A digital video unit, 44 x 37.8 x 14.4 mm, has to ride in the middle of a drone's body without rattling. This part holds it, 300 a year.

Heights count from the top of the two arms, plan positions from the body's centre. Four knurled 5 mm posts rise from the arms at (±32, ±11). Soft caps with their undersides at 23 mm hold the unit down; they are 2 mm thick and lie against the body's top plate, at 25 mm. Tail boards start at x = 36, and guard rims of 42.5 mm radius stand about (±45, ±56.8). A circuit board and its fixings fill the space below up to 7 mm, over 45 x 41 mm, and motor leads come in from all sides at that level.

The unit goes in from above with leads plugged into both ends. It has sockets on its long sides and runs hot. Expect constant propeller vibration and hard landings. The workshop's printer cannot run flexible plastics, and tooling money is short.

A soft cage can grip the unit without screws, so the part is moulded in TPU. Its room is 43.7 x 37.5 x 14.1 mm, 0.3 mm under the unit each way, and the upper side rails bow in by 0.6 mm to press on its flanks. A lead-in 0.8 mm wide at the rim lets it enter.

The floor's underside is at 7.7 mm, above the board. Four 7.2 mm sleeves with 4.7 mm bores stretch over the posts and stand on the arms; 3 mm webs join them to the cage. Below the floor all sides stay open for leads.

Both end walls are cut to a 2 mm kerb over 32 mm, so plugged-in leads pass. The floor has a 26 x 18 mm vent. The side windows lean by 3° and run down past the floor's edge, so a two-plate mould forms them without slides. The rim stands at 23.2 mm and nips the caps by 0.2 mm.

CAD program (CadQuery, mm):

```python
"""Video base. A cage on four sleeves, which stand on the arms. Below its floor it is open on all sides, for a board and the leads.
The video unit goes in from above with its leads on, and the caps press it on the floor."""

import math
import cadquery as cq

ARM_T = 3
INSIDE_H = 28
LEAD_IN = 0.3  # on the radius, at the foot of each sleeve's bore
LEAD_IN_ANGLE = 60
DRAFT = 0.6  # on the moulded TPU pieces
DRAFT_SLOPE = math.tan(math.radians(DRAFT))
MID_POST = (32, 11)
STANDOFF_D = 5
SHORT_STANDOFF_L = INSIDE_H - ARM_T  # stands on an arm
SLEEVE_D = 7.2
GRIP_BORE = STANDOFF_D - 0.3
VIDEO_UNIT = (44, 37.8, 14.4)  # a full-size digital video unit
UNIT_SQUEEZE = 0.3  # the soft cage is this much smaller than the unit each way
ROOM_L, ROOM_W, ROOM_H = (size - UNIT_SQUEEZE for size in VIDEO_UNIT)
CAP_T = 2
CAP_NIP = 0.2  # the base's rim presses the caps against the top plate
CAP_Z = SHORT_STANDOFF_L - CAP_T  # over the arms, like all heights of the base
BASE_H = CAP_Z + CAP_NIP
FLOOR_Z = CAP_Z - ROOM_H
FLOOR_T = 1.2
FLOOR_VENT = (26, 18)  # air for the unit
BASE_WALL = 1.6
BASE_CORNER_R = 2
RAIL_H = 2.8
RAIL_L = 24
RAIL_BOW = 0.6  # the upper rails press on the unit's sides
RIM_LEAD_IN = (0.8, 1.4)  # width and depth, inside the rim and the rails
SIDE_WINDOW_L = 26
SHUT_OFF = 3  # the side windows lean in by this angle and run down past the floor's edge, so that the mould needs no slides
BASE_WINDOW_R = 2
LEAD_NOTCH_W = 32  # in each end wall, open to the rim, for the camera lead and the antenna plugs
KERB_H = 2  # what is left of the end walls
BASE_WEB_W = 3


def cage_outline(grow):
    """The video unit's room in plan, with its bowed rails, grown all round."""
    bow_r = (RAIL_L ** 2 / 4 + RAIL_BOW ** 2) / (2 * RAIL_BOW)
    bow_y = ROOM_W / 2 - RAIL_BOW + bow_r
    return (
        cq.Sketch()
        .rect(ROOM_L + 2 * grow, ROOM_W + 2 * grow)
        .vertices()
        .fillet(BASE_CORNER_R - BASE_WALL + grow)
        .reset()
        .push([(0, bow_y), (0, -bow_y)])
        .circle(bow_r - grow, mode="s")
    )


def side_windows():
    """What is cut from the cage's sides, below the upper rails."""
    half, top = SIDE_WINDOW_L / 2, BASE_H - RAIL_H
    foot = half + top * math.tan(math.radians(SHUT_OFF))
    lean = math.radians(SHUT_OFF)
    window = (
        cq.Sketch()
        .polygon([(-foot, -top), (foot, -top), (half, 0), (-half, 0), (-foot, -top)])
        .vertices(">Y")
        .fillet(BASE_WINDOW_R)
    )
    plane = cq.Plane(
        origin=(0, RAIL_BOW - ROOM_W / 2, top),
        xDir=(1, 0, 0),
        normal=(0, -math.cos(lean), -math.sin(lean)),
    )
    return (
        cq.Workplane(plane)
        .placeSketch(window)
        .extrude(2 * BASE_WALL)
        .mirror("XZ", union=True)
    )


under, kerb_z, end = FLOOR_Z - FLOOR_T, FLOOR_Z + KERB_H, ROOM_L / 2 + BASE_WALL
lead_w, lead_h = RIM_LEAD_IN
post_x, post_y = MID_POST

base = (
    cq.Workplane("XY", origin=(0, 0, under))
    .placeSketch(cage_outline(BASE_WALL))
    .extrude(BASE_H - under, taper=DRAFT)
)
room = (
    cq.Workplane("XY", origin=(0, 0, FLOOR_Z))
    .placeSketch(cage_outline(0))
    .extrude(BASE_H - FLOOR_Z, taper=-DRAFT)
)
rim = (
    cq.Workplane("XY")
    .placeSketch(
        cage_outline(0).moved(cq.Location(cq.Vector(0, 0, BASE_H - lead_h))),
        cage_outline(lead_w).moved(cq.Location(cq.Vector(0, 0, BASE_H))),
    )
    .loft(ruled=True)
)
vent = (
    cq.Workplane("XY")
    .rect(*FLOOR_VENT)
    .extrude(FLOOR_Z)
    .edges("|Z")
    .fillet(BASE_WINDOW_R)
)

notch_foot = LEAD_NOTCH_W / 2
notch_top = notch_foot + (BASE_H - kerb_z) * DRAFT_SLOPE
notch = (
    cq.Sketch()
    .polygon([
        (-notch_foot, kerb_z),
        (notch_foot, kerb_z),
        (notch_top, BASE_H),
        (-notch_top, BASE_H),
        (-notch_foot, kerb_z),
    ])
    .vertices("<Y")
    .fillet(1)
)
notches = cq.Workplane("YZ").placeSketch(notch).extrude(end, both=True)

base = base.cut(room).cut(rim).cut(vent).cut(side_windows()).cut(notches)

sleeve = cq.Workplane("XY").center(post_x, post_y).circle(SLEEVE_D / 2).extrude(kerb_z)
legs = (
    cq.Workplane("XZ", origin=(0, post_y, 0))
    .polyline([
        (end - BASE_WALL / 2, kerb_z),
        (end - BASE_WALL / 2, under),
        (post_x - SLEEVE_D / 2, 0),
        (post_x, 0),
        (post_x, kerb_z),
    ])
    .close()
    .extrude(BASE_WEB_W / 2, both=True)
    .union(sleeve)
    .mirror("XZ", union=True)
    .mirror("YZ", union=True)
)

result = (
    base.union(legs)
    .faces("<Z")
    .workplane(origin=(0, 0, 0))
    .rarray(2 * post_x, 2 * post_y, 2, 2)
    .cskHole(GRIP_BORE, GRIP_BORE + 2 * LEAD_IN, LEAD_IN_ANGLE, depth=kerb_z)
)
```
